At each corner of a body-mounted solar panel an M4 screw passes through the panel into the spacecraft. The panel's back must stand 3 mm off the wall there, and the screw must be able to clamp hard, with about 3 kN, without crushing anything. That is the part I need.

From the screw's axis, the nearest panel edge is 8 mm away, and nothing may show past it. The panel's back skin is 0.8 mm aluminium over a potted hole of 4.5; the wall is 2 mm aluminium. When the panel is taken off, the part must stay with it, as nobody can hold four loose pieces behind a panel. Expect vacuum and strong temperature swings. 32 a year.

This is a washer with an exact height, so I turn it from 6061-T6 bar: 3 mm long, with a 4.5 mm bore for the M4. The outside is 14 mm, which stops 1 mm short of the panel's edge and uses nearly all the room there is.

All edges have a 0.3 chamfer, so the bearing face runs from 5.1 to 13.4 mm, 121 mm². At 3 kN that is 25 MPa, harmless to spacer, skin and wall. A soft pad would creep under the same clamp and let the screw go slack.

The flat face is anodised and bonded to the panel's back, which keeps the spacer in place when the screw is out. Aluminium between aluminium also grows at the same rate as its neighbours.

The part in build123d (millimetres):

```python
"""Solar spacer."""

from build123d import *

CLEARANCE = {3: 3.4, 4: 4.5, 5: 5.5, 6: 6.6, 8: 9, 10: 11}
LEAD_IN = 0.5
SOLAR_STANDOFF = 3


def turned(outline, edge=LEAD_IN):
    """A solid of revolution about z from (diameter, z) corners; its square outer edges are chamfered."""
    points = [Vector(d / 2, z) for d, z in outline]
    points = [p for p, q in zip(points, points[1:] + points[:1]) if (p - q).length > 1e-6]
    sense = sum(p.cross(q).Z for p, q in zip(points, points[1:] + points[:1]))
    broken = []
    for before, p, after in zip(points[-1:] + points, points, points[1:] + points[:1]):
        a, b = before - p, after - p
        c = min(edge, 0.35 * a.length, 0.35 * b.length)
        square = c and p.X > 0 and b.cross(a).Z * sense > 0 and abs(a.dot(b)) < 1e-6
        broken += [p + a.normalized() * c, p + b.normalized() * c] if square else [p]
    with BuildPart() as part:
        with BuildSketch(Plane.XZ):
            Polygon(*[(p.X, p.Y) for p in (broken if sense > 0 else broken[::-1])], align=None)
        revolve(axis=Axis.Z)
    return part.part


inner = CLEARANCE[4]
outer = 14
z0 = 0
z1 = SOLAR_STANDOFF
edge = 0.3

result = turned([(inner, z0), (outer, z0), (outer, z1), (inner, z1)], edge)
```
